- Keeps wash water and dust out of the box that holds a drone's flight controller.
- It lies between a milled aluminium box and a flat 3 mm lid. The rim is 150 x 64 mm outside, with 5 mm corner radii. The opening is 140 x 58 mm, stepped in by 7 mm at each corner to leave room for a screw.
- Four M3 lid screws at (±70, ±27) from the centre. Nothing else presses the lid down between them.
- The lid comes off for repairs and must seal again.
- Sun-warmed, often sprayed, never under water for long. 200 a year.

With only four screws, up to 140 mm apart, a solid rubber sheet would bow the lid before it sealed. Soft closed-cell EPDM sponge seals at low pressure, takes up little water and stands heat and weather.

I choose 2 mm sheet, squeezed to 1.4 mm. That is 30 %, enough to follow small errors in the rim while leaving the foam able to spring back when the lid is opened.

Nothing solid stops the lid at 1.4 mm. Screws driven tight would crush the foam at the corners, and it might not seal again. So the lid is laid on the foam, each screw is run in until its head just touches the lid, and from there it is turned only 1.2 turns, a little at a time and crosswise: at M3's pitch of 0.5 mm that is the 0.6 mm of squeeze. Threadlocker keeps the screws there, and is renewed whenever the lid has been off.

The outline follows the rim, so the land is 3 mm wide along the sides and 5 mm at the ends. The screws pass through 3.4 mm holes in the wider corners. Such narrow strips tear easily under a blade, and the quantity doesn't call for a cutting die, so it is laser-cut.

CAD program (CadQuery, mm):

```python
"""Box gasket."""

import cadquery as cq

box_size = (150, 64, 29)
box_wall = 3
box_screws = [(x, y) for x in (-70, 70) for y in (-27, 27)]
box_end = 5
gasket_t = 2

clearance = {3: 3.4, 4: 4.5, 5: 5.5, 6: 6.6, 8: 8.4}


def box_room(t):
    x, y = box_size[0] / 2 - box_end, box_size[1] / 2 - box_wall
    return (
        cq.Workplane("XY")
        .box(2 * x, 2 * (y - 7), t, centered=(True, True, False))
        .union(cq.Workplane("XY").box(2 * (x - 7), 2 * y, t, centered=(True, True, False)))
        .edges("|Z exc (<X or >X or <Y or >Y)")
        .fillet(3.5)
        .edges("|Z and (<X or >X or <Y or >Y)")
        .fillet(3.2)
    )


def make_box_lid(t, open_middle=False):
    lid = (
        cq.Workplane("XY")
        .box(*box_size[:2], t, centered=(True, True, False))
        .edges("|Z")
        .fillet(5)
        .faces(">Z")
        .workplane(origin=(0, 0, 0))
        .pushPoints(box_screws)
        .hole(clearance[3])
    )
    if open_middle:
        lid = lid.cut(box_room(t))
    return lid


result = make_box_lid(gasket_t, True)
```
